An electric golf trolley has its motor controller inside the axle, a tube of 57 mm bore, and this part holds the board there and leads its heat to the tube. Measured from the tube's axis and the board's middle, the board is 100 x 52 x 1.6 mm, its underside lies 8 mm below the axis, and its four M3 screws sit at ±45.5 mm along and ±21.5 mm across. The part hangs on the end face of the left motor, 54 mm from the board's middle, where an M4 thread 7 mm deep lies 18 mm below the axis; it slides into the tube with that motor. The board gives off up to 3.6 W for short times, and solder joints cover its underside between the screw rows. We need 2,000 a year.

Everything here runs along the tube, so one section can do nearly all the work: a 6063-T6 extrusion, sawn to 104 mm and milled. Its round back has a radius of 28.2 mm, 0.3 mm inside the bore. Over an arc of about 66 mm that thin gap has a resistance near 1.7 K/W, so 3.6 W costs about 6 K.

Two ledges, 3 mm thick, carry the board's long edges and leave 37 mm free between them for the solder joints. They are drilled 2.5 mm and tapped M3 for the four board screws; the program draws these holes at the thread's full 3 mm.

A rib 8 mm wide stands on the floor of the section, and the clearance hole for the M4 screw runs through it as part of the profile. Milling removes the rib's upper part except for the last 6 mm, which stays as the lug against the motor. The same cut makes room for the screw and its key.

CAD program (CadQuery, mm):

```python
"""Controller carrier."""

import cadquery as cq

AXLE_D, AXLE_WALL, AXLE_L = 60, 1.5, 500  # drawn tube; the shop stocks none of 57
AXLE_BORE = AXLE_D - 2 * AXLE_WALL
M4_CLEAR = 4.5
MOTOR_L = 95
BELL_L = 8
GEARHEAD_L = 52
BELL_SCREW_R = 18
BOARD_L = 100
BOARD_W = 52
BOARD_DROP = 8
BOARD_SCREW = (45.5, 21.5)
CARRIER_PLAY, CARRIER_WALL, LEDGE_Y, LEDGE_T, LUG_W, LUG_L = 0.3, 1.5, 18.5, 3, 8, 6
NOSE_L = 41
NOSE_STATION = AXLE_L / 2 - NOSE_L
GEARHEAD_STATION = NOSE_STATION - GEARHEAD_L
MOTOR_STATION = GEARHEAD_STATION - MOTOR_L - BELL_L
CARRIER_R, CARRIER_START, CARRIER_END = AXLE_BORE / 2 - CARRIER_PLAY, -BOARD_L / 2, MOTOR_STATION
LUG_TOP, LUG_FLOOR = M4_CLEAR - BELL_SCREW_R, CARRIER_WALL + 1.7 - CARRIER_R
BOARD_SCREWS = [(x * BOARD_SCREW[0], y * BOARD_SCREW[1]) for x in (1, -1) for y in (1, -1)]

length = CARRIER_END - CARRIER_START
section = cq.Workplane("YZ", origin=(CARRIER_START, 0, 0))

shell = section.circle(CARRIER_R).circle(CARRIER_R - CARRIER_WALL).extrude(length)
ledge_w = AXLE_D / 2 - LEDGE_Y
ledges = (
    section.pushPoints([(side * (LEDGE_Y + ledge_w / 2), -BOARD_DROP - LEDGE_T / 2) for side in (1, -1)])
    .rect(ledge_w, LEDGE_T)
    .extrude(length)
)
lug = section.center(0, LUG_TOP - CARRIER_R / 2).rect(LUG_W, CARRIER_R).extrude(length)
below_board = section.center(0, -BOARD_DROP - AXLE_D / 2).rect(BOARD_W, AXLE_D).extrude(length)
bell_screw = section.center(0, -BELL_SCREW_R).circle(M4_CLEAR / 2).extrude(length)
lug_relief = (
    cq.Workplane("XY")
    .box(2 * BOARD_L, 2 * LUG_W, LUG_TOP - LUG_FLOOR, centered=(False, True, False))
    .translate((CARRIER_END - LUG_L - 2 * BOARD_L, 0, LUG_FLOOR))
)
board_screws = (
    cq.Workplane("XY", origin=(0, 0, -BOARD_DROP))
    .pushPoints(BOARD_SCREWS)
    .circle(1.5)
    .extrude(-LEDGE_T)
)

carrier = (
    shell.union(ledges)
    .union(lug)
    .intersect(section.circle(CARRIER_R).extrude(length))
    .intersect(below_board)
    .cut(bell_screw)
    .cut(lug_relief)  # leaves the lug
    .cut(board_screws)
)

result = carrier
```
